Your part is the screw that tightens a heavy cable clamp, 120,000 a year.

It runs in an M12 x 1.25 thread, 12 mm long, in a steel cage. Datum: the thread's inner end, with the clamp fully open. A loose pressure plate lies directly below and must stay on the screw yet not turn with it. The plate is 2 mm thick, with a 6.3 mm hole countersunk at 90° to 8.3 mm on its far side. Nothing may stand out of that far side, because it presses on the cable.

The plate travels up to 14.5 mm inward; a thick cable is 10 to 14 mm. The fitter uses a 6 mm hexagon key through a small hole in a cover, whose inner face is 17.5 mm outward from the datum. Tightening torque is 22.6 Nm.

A headless screw suits a key that comes through a small hole. It is cold headed from 16MnCr5, thread rolled, case-hardened and zinc plated.

At 17 mm long it stops 0.5 mm short of the cover when the clamp is open. All 12 mm of thread stay engaged on conductors down to about 10 mm high. Below that, each millimetre of height costs a millimetre of thread.

The 6 mm hexagon is 8 mm deep and leaves solid metal below it. At the inner end a 6 mm spigot passes through the plate and is upset to 7.6 mm inside the countersink. It cannot pull back through the 6.3 mm hole, turns freely, and ends 0.2 mm below the plate's face. The spigot is kept out of the hardening so that it can be upset.

CAD program (build123d, mm):

```python
"""Terminal screw. M12 x 1.25; its spigot is upset loosely in the plate."""

from build123d import *

SCREW_D = 12
SCREW_L = 17
SCREW_CHAMFER = 0.8
KEY = 6
KEY_DEPTH = 8
PLATE_T = 2
SPIGOT_D = 6
FLARE = 0.8
UP = (Align.CENTER, Align.CENTER, Align.MIN)
DOWN = (Align.CENTER, Align.CENTER, Align.MAX)
CUT = Mode.SUBTRACT


def level(z):
    return Plane.XY.offset(z)


with BuildPart() as screw:
    Cylinder(SCREW_D / 2, SCREW_L, align=UP)
    chamfer(screw.edges().filter_by(GeomType.CIRCLE), SCREW_CHAMFER)
    Cylinder(SPIGOT_D / 2, PLATE_T / 2, align=DOWN)
    with Locations((0, 0, -PLATE_T / 2)):
        Cone(SPIGOT_D / 2 + FLARE, SPIGOT_D / 2, FLARE, align=DOWN)
    with BuildSketch(level(SCREW_L)):
        RegularPolygon(KEY / 2, 6, major_radius=False)
    extrude(amount=-KEY_DEPTH, mode=CUT)
    with Locations((0, 0, SCREW_L - KEY_DEPTH)):
        Cone(0, KEY / 2 - 0.1, KEY / 4, align=DOWN, mode=CUT)

result = screw.part
```
